Design the worm for a finger drive that must hold its load with the motor off. Datum: worm axis Z, with the wheel's axis crossing at z = 0, 9 mm away.

- Wheel: a sector of 7 teeth, spaced 20 to the turn, cut for a right-hand worm; module 0.6, pressure angle 20°, hardened steel, 4.4 mm wide. Its tooth tips come within 2.3 mm of the worm's axis.
- Upper bush: bore 7.17 mm, z = −8.3 to −5.7. Lower bush: bore 5.97 mm, z = −16.0 to −13.6.
- Thrust bearing, 6 mm bore and 12 mm outside, between z = −13.6 and −9.1. It takes the gripping thrust.
- The upper bush's lower face takes the opening thrust.
- The worm goes in from below, after the upper bush is fitted.
- Gearhead output: hexagon 2.96 mm across flats, z = −16.7 to −13.7; gearhead face at z = −16.7.
- Thrust 1,010 N toward −z when holding; about 530 rpm unloaded.
- A million grips, greased for life.
- 12,000 a year.

Locking calls for a small lead angle, so the thread has one start: on a 6 mm pitch diameter the lead angle is atan(0.6/6) = 5.7°. Whether it holds in grease must be tested.

The thread's outside is 7.1 mm, just under the 7.14 mm journal, so the worm passes up through its bush. A 9.6 mm collar between bush and thrust bearing takes thrust both ways. Below it, a 5.94 mm tail runs through the bearing into the lower bush. The tail is hollow, with a hexagon socket 3 mm deep for the gearhead.

At the 4.3 mm thread root the off-centre thrust bends the worm: 1,010 × 3 / 7.8 = 390 MPa, plus 70 MPa of compression. Case-hardened 16MnCr5 gives a tough core for that and a hard flank for a million grips. It is turned from bar, then ground on the journals and polished. A 4.2 mm neck with rounded corners lets the thread run out.

Journal and tail each have an undercut beside the collar, 0.5 mm wide and 0.1 mm deep. In a plain corner a grinding wheel leaves a radius, which would ride on the edge of the upper bush's bore, where the play is only 0.015 mm a side. The undercut takes 0.5 mm from the 2.6 mm over which that bush could bear.

The model, in CadQuery:

```python
"""Worm. Its thread passes through the bush; the gearhead's hexagon drives it from inside its hollow tail."""

import math
import cadquery as cq

BUSH_PRESS = 0.004
LEAD_IN = 0.3
MODULE = 0.6
WORM_PITCH_D = 6.0
PRESSURE = 20.0
BACKLASH = 0.1
LEAD = math.pi * MODULE  # one start at 5.7 degrees, which in its plain journals locks from a friction of 0.07
WORM_D = 7.1
WORM_ROOT_D = 4.3
WORM_TOP, WORM_TIP_D, WORM_NECK_Z, WORM_NECK_D, WORM_NECK_R = 2.4, 5.0, (-4.7, -2.8), 4.2, 0.5
UNDERCUT = (0.5, 0.1)  # width and depth, on journal and tail beside the collar, where the grinding wheel runs out
CASE_TOP, WORM_BUSH, WORM_FLANGE, COLLAR_T, WORM_PLAY = -5.7, (7.2, 8.5, 2.6), (9.6, 0.5), 0.8, 0.03
BEARING = (6.0, 12.0, 4.5)
NUT_H = 2.8
TAIL_BUSH = (BEARING[0], 7.0, 2.4)
BUSH_Z = CASE_TOP - WORM_BUSH[2]
BEARING_TOP = BUSH_Z - COLLAR_T
BEARING_Z = BEARING_TOP - BEARING[2]
WORM_END = BEARING_Z - NUT_H
WORM_JOURNAL_D, WORM_TAIL_D = (round(inside - BUSH_PRESS * outside - WORM_PLAY, 2) for inside, outside, _ in (WORM_BUSH, TAIL_BUSH))
COUPLING_FLATS = 3.0
COUPLING_DEPTH = 3.0
COUPLING_DRILLED = 10.0


def tan(angle):
    return math.tan(math.radians(angle))


def turned(profile):
    """A solid of revolution about Z from corners (radius, z)."""
    return cq.Workplane("XZ").polyline(profile).close().revolve(360, (0, 0, 0), (0, 1, 0))


def worm_groove():
    """Half widths of the worm's groove at its root and at its crest."""
    at = lambda diameter: (LEAD / 2 + BACKLASH) / 2 + (diameter - WORM_PITCH_D) / 2 * tan(PRESSURE)
    return at(WORM_ROOT_D), at(WORM_D + 0.2)


def coupling_hole():
    """The room of the drilled hole, with its countersink and the drill's point."""
    r, countersink = COUPLING_FLATS / 2, COUPLING_FLATS / 2 + 1.5 * LEAD_IN
    return turned([
        (0, -0.5), (countersink + 0.5, -0.5), (r, countersink - r),
        (r, COUPLING_DRILLED), (0, COUPLING_DRILLED + r * tan(31)),
    ]).translate((0, 0, WORM_END))


(root, crest), (low, high), (width, depth), start, thrust_face = worm_groove(), WORM_NECK_Z, UNDERCUT, -2 * LEAD, BUSH_Z - WORM_PLAY
r, neck, journal, collar, tail = (diameter / 2 for diameter in (WORM_D, WORM_NECK_D, WORM_JOURNAL_D, WORM_FLANGE[0], WORM_TAIL_D))

helix = cq.Wire.makeHelix(LEAD, 4 * LEAD, WORM_PITCH_D / 2, center=cq.Vector(0, 0, start))
groove = (
    cq.Workplane("XZ")
    .polyline([(WORM_ROOT_D / 2, start - root), (r + 0.1, start - crest), (r + 0.1, start + crest), (WORM_ROOT_D / 2, start + root)])
    .close()
    .sweep(helix, isFrenet=True)
    .rotate((0, 0, 0), (0, 0, 1), 180)
)

angle = math.radians(40)
profile_plane = cq.Plane(
    origin=(0, 0, 0),
    xDir=(math.cos(angle), math.sin(angle), 0),
    normal=(math.sin(angle), -math.cos(angle), 0),
)
worm = (
    cq.Workplane(profile_plane)
    .moveTo(0, WORM_END)
    .lineTo(tail - LEAD_IN, WORM_END)
    .lineTo(tail, WORM_END + LEAD_IN)
    .lineTo(tail, BEARING_TOP - width)
    .lineTo(tail - depth, BEARING_TOP - width)
    .lineTo(tail - depth, BEARING_TOP)
    .lineTo(collar, BEARING_TOP)
    .lineTo(collar, thrust_face)
    .lineTo(journal - depth, thrust_face)
    .lineTo(journal - depth, thrust_face + width)
    .lineTo(journal, thrust_face + width)
    .lineTo(journal, low)
    .lineTo(neck + WORM_NECK_R, low)
    .tangentArcPoint((-WORM_NECK_R, WORM_NECK_R))
    .lineTo(neck, high - WORM_NECK_R)
    .tangentArcPoint((WORM_NECK_R, WORM_NECK_R))
    .lineTo(r, high)
    .lineTo(r, WORM_TOP - r + WORM_TIP_D / 2)
    .lineTo(WORM_TIP_D / 2, WORM_TOP)
    .lineTo(0, WORM_TOP)
    .close()
    .revolve(360, (0, 0, 0), (0, 1, 0))
    .cut(groove)
)

hexagon = (
    cq.Workplane("XY", origin=(0, 0, WORM_END))
    .polygon(6, (COUPLING_FLATS + 0.02) / math.cos(math.pi / 6))
    .extrude(COUPLING_DEPTH)
)
worm = worm.cut(hexagon).cut(coupling_hole())

result = worm
```
